Fixed for good to the outside of a 6 mm structural steel side plate, this nut lets a bolt pull the side of a pulley block shut, with up to 37 kN when the bolt is hammered tight; the rope's load goes elsewhere. From the plate's face outward, the bolt carries a snap ring, 21.9 mm across when free and centred at 1 mm, a plain 20 mm land up to 2.7 mm, and an M20 x 2.5 thread that is full from 5.7 to 13.2 mm. The ring must be able to spring open here, and a 1.6 mm locking wire crosses the bolt at 19 mm. Outdoor use; 4,000 a year.

Joining it to structural steel settles the material: S355, which welds without preheating at this size. It is turned and tapped from 30 mm hexagon bar.

The face toward the plate has a recess 22 mm across and 4 mm deep. The ring opens to its free 21.9 mm in it, and the land has room too. It leaves 4 mm of wall at the flats for the weld.

The M20 x 2.5 thread starts behind the recess and engages the bolt over 7.5 mm. That is short, but it only clamps: 37 kN over about 380 mm² of thread is 97 MPa in shear, about half of what S355 stands.

The height is 16 mm, so the locking wire passes 2.2 mm outside the end face and the bolt can back out only that far.

The part in CadQuery (millimetres):

```python
"""Bolt nut."""

from math import cos, radians, tan
import cadquery as cq

THREAD_D = 20
NUT_AF, NUT_H, NUT_FACE, NUT_SINK = 30, 16, 29, 1  # across flats, height, diameter of the end faces, chamfer at the thread's outer end
RING_ROOM = 22
NUT_ROOM_L = 4


def slope(angle):
    return tan(radians(angle))


bore, flat, rise = THREAD_D / 2, NUT_FACE / 2, 5 * slope(30)
room = RING_ROOM / 2

# Turned profile: chamfered outside, bore with the ring room at the bottom
turned = (
    cq.Workplane("XZ")
    .polyline([
        (room, 0), (flat, 0), (flat + 5, rise), (flat + 5, NUT_H - rise), (flat, NUT_H),
        (bore + NUT_SINK, NUT_H), (bore, NUT_H - NUT_SINK), (bore, NUT_ROOM_L), (room, NUT_ROOM_L),
    ])
    .close()
    .revolve(360, (0, 0, 0), (0, 1, 0))
)

result = (
    cq.Workplane("XY")
    .polygon(6, NUT_AF / cos(radians(30)))
    .extrude(NUT_H)
    .intersect(turned)
)
```
